- The handle of a two-hole paper punch: a palm pushes it down to drive two punches. 200,000 a year, in dry rooms.
- Datum: the pivot axis with the lever fully down; y to the rear, z up, x = 0 midway between the punches. It swings up 34 degrees.
- Brackets 18 mm wide stand at x = ±40. Their tops and the punches' reach z = 14.
- Pivot pins: 4.5 mm, at y = 0, z = 0, loaded with 435 N each.
- Drive pins: 3.5 mm, at y = 13.64, z = -3.15, loaded with 500 N each. The left one has a 4.6 mm shoulder that slides through the outermost wall.
- A spring on each pivot pin pushes forward with up to 742 N mm. It needs a flat 5.6 mm ahead of the axis, upright when the lever is up.
- At most 200 N from a palm centred 15 mm from the rear end, which must stay within y = 115.

The handle is one pressing in 1.52 mm DC01, painted. Its rear end is at y = 107. With the palm at 92 mm, the cut takes 1,000 x 14 / 92 = 152 N and the springs up to 16 N.

The plate is a U. Its outer edge and the edge of the opening are both turned down, which makes each leg a channel 22 mm wide that straddles its bracket with about 0.5 mm a side. The cheeks deepen toward the pins, where the load is. At y = 62 they are only 8 to 10 mm deep, yet bending there is about 60 MPa.

The plate's top is at z = 17, so its underside clears the brackets and punches by 1.5 mm. A folded tab closes the front of each leg and gives the spring its flat. Open seams beside it spare the press a closed corner.

The pin holes are pierced after forming, so that they line up. The leftmost drive hole is 4.9 mm, for the shoulder.

The model, in CadQuery:

```python
"""Lever."""

from math import acos, atan2, cos, degrees, hypot, radians, sin
import cadquery as cq

SPACING = 80
SIDES = (-SPACING / 2, SPACING / 2)
SHEET = 1.52
ARM = 14
ARM_ANGLE = 21
SWING = 34
PIN_D = 3.5
PIVOT_D = 4.5
PIVOT_PLAY = 0.2
LOCK_D = 4.6  # the shoulder of the left drive pin
PIN_PLAY = 0.3
LEG_W, LEVER_TOP, LEVER_NOSE, LEVER_EDGE_R = 22, 17, 7.1, 2.8
LEVER_PLAN = dict(half=(SPACING + LEG_W) / 2, front=-20, waist=45, rear=107, side_r=550, rear_r=290, corner_r=16)
WINDOW_END, WINDOW_R, RIM = 66.5, 10, 6.7
REAR_RIM, REAR_RIM_R = 10, 200
LOBE_R, LOBE_ANGLE, TOE_R = 7.5, -8, 4.5
OUTER_SWEEP = ((42, 3.2), (62, 7))
INNER_SWEEP = ((39, 3.8), (61, 8.8))
TAB_END, SEAM_W, SEAM_IN, SEAM_TOP = -0.7, 0.7, 2.05, 14.7


def polar(centre, radius, angle):
    """The point at an angle in degrees on a circle."""
    return (centre[0] + radius * cos(radians(angle)), centre[1] + radius * sin(radians(angle)))


DRIVE_AT = polar((0, 0), ARM, ARM_ANGLE - SWING)


def shield(inset, half, front, waist, rear, side_r, rear_r, corner_r):
    """Plan of the lever: parallel sides that curve in behind the waist to a bowed rear edge."""
    front += inset
    half, rear, side_r, rear_r, corner_r = (size - inset for size in (half, rear, side_r, rear_r, corner_r))
    side, bow = (half - side_r, waist), (0, rear - rear_r)

    # the corner arc touches the side arc and the rear arc from within
    dx, dy = side[0] - bow[0], side[1] - bow[1]
    span, to_side, to_bow = hypot(dx, dy), side_r - corner_r, rear_r - corner_r
    bow_angle = degrees(atan2(dy, dx) - acos((to_bow**2 + span**2 - to_side**2) / (2 * to_bow * span)))
    corner = polar(bow, to_bow, bow_angle)
    side_angle = degrees(atan2(corner[1] - side[1], corner[0] - side[0]))

    right = [
        (half, waist),
        polar(side, side_r, side_angle / 2),
        polar(side, side_r, side_angle),
        polar(corner, corner_r, (side_angle + bow_angle) / 2),
        polar(bow, rear_r, bow_angle),
    ]
    left = [(-x, y) for x, y in reversed(right)]
    return (
        cq.Workplane("XY")
        .moveTo(half, front)
        .lineTo(*right[0])
        .threePointArc(right[1], right[2])
        .threePointArc(right[3], right[4])
        .threePointArc((0, rear), left[0])
        .threePointArc(left[1], left[2])
        .threePointArc(left[3], left[4])
        .lineTo(-half, front)
        .close()
    )


def lever_form(inset):
    """The solid under the lever's outer face (inset 0) or its inner face (inset SHEET)."""
    floor = -2 * LOBE_R
    nose = cq.Vector(0, -cos(radians(SWING)), sin(radians(SWING)))
    window = (
        cq.Workplane("XY")
        .box(SPACING - LEG_W + 2 * inset, 2 * (WINDOW_END + inset), 4 * LEVER_TOP)
        .edges("|Z")
        .fillet(WINDOW_R + inset)
    )
    ahead = (
        cq.Workplane(cq.Plane(origin=nose * (LEVER_NOSE - inset), xDir=(1, 0, 0), normal=nose))
        .rect(4 * SPACING, 4 * SPACING)
        .extrude(SPACING)
    )
    return (
        shield(inset, **LEVER_PLAN)
        .extrude(LEVER_TOP - inset - floor)
        .cut(window)
        .translate((0, 0, floor))
        .cut(ahead)
        .edges("not(|Z or <Z)")
        .fillet(LEVER_EDGE_R - inset)
    )


def cheek(mid, end):
    """A cheek in y and z: a lobe round the pins, and a hollow sweep through mid and end up to the rim."""
    arm = radians(ARM_ANGLE)
    lobe_end = ARM_ANGLE - SWING - 90
    return (
        cq.Workplane("YZ")
        .moveTo(*end)
        .threePointArc(mid, polar(DRIVE_AT, LOBE_R, LOBE_ANGLE))
        .threePointArc(polar(DRIVE_AT, LOBE_R, (LOBE_ANGLE + lobe_end) / 2), polar(DRIVE_AT, LOBE_R, lobe_end))
        .polarLine(ARM + (LEVER_NOSE + 0.1 + LOBE_R * sin(arm)) / cos(arm), 180 + ARM_ANGLE - SWING)
        .polarLine(2 * LEVER_TOP, 90 - SWING)
        .hLineTo(LEVER_PLAN["rear"] + 1)
        .vLineTo(LEVER_TOP - RIM)
        .close()
        .extrude(SPACING, both=True)
        .edges("<Y")
        .fillet(TOE_R)
    )


def lever_holes():
    """x of the cheek, place and diameter of each pin hole; the first cheek takes the left drive pin's shoulder."""
    cheeks = [x + way * (LEG_W - SHEET) / 2 for x in SIDES for way in (-1, 1)]
    holes = [(x, (0, 0), PIVOT_D + PIVOT_PLAY) for x in cheeks]
    return holes + [(x, DRIVE_AT, (LOCK_D if x == cheeks[0] else PIN_D) + PIN_PLAY) for x in cheeks]


# the rear rim deepens toward the middle, where it carries the palm
rear_rim = (
    cq.Workplane("XZ", origin=(0, LEVER_PLAN["rear"] + 1, 0))
    .center(0, LEVER_TOP - REAR_RIM + REAR_RIM_R)
    .circle(REAR_RIM_R)
    .extrude(LEVER_PLAN["corner_r"])
)
inner_relief = (
    cq.Workplane("XY")
    .box(SPACING, WINDOW_END, 2 * LEVER_TOP, centered=(True, False, True))
    .translate((0, DRIVE_AT[0] + LOBE_R, 0))
    .cut(cheek(*INNER_SWEEP))
)
lever = (
    lever_form(0)
    .cut(lever_form(SHEET))
    .intersect(cheek(*OUTER_SWEEP).union(rear_rim))
    .cut(inner_relief)
)

# the tab that closes each leg, with an open seam at either side
seam_end = (SEAM_TOP * sin(radians(SWING)) - LEVER_NOSE + SHEET) / cos(radians(SWING))
for x in SIDES:
    below_tab = (
        cq.Workplane("XY")
        .box(LEG_W - 2 * SEAM_IN, LEG_W, LEG_W)
        .translate((x, 0, TAB_END - LEG_W / 2))
    )
    seams = (
        cq.Workplane("XY")
        .pushPoints([(x + way * (LEG_W / 2 - SEAM_IN), seam_end - LEG_W / 2) for way in (-1, 1)])
        .slot2D(LEG_W, SEAM_W, 90)
        .extrude(LEVER_TOP, both=True)
    )
    lever = lever.cut(below_tab).cut(seams)

for x, at, d in lever_holes():
    pin = cq.Workplane("YZ", origin=(x, 0, 0)).center(*at).circle(d / 2).extrude(SHEET, both=True)
    lever = lever.cut(pin)

result = lever
```
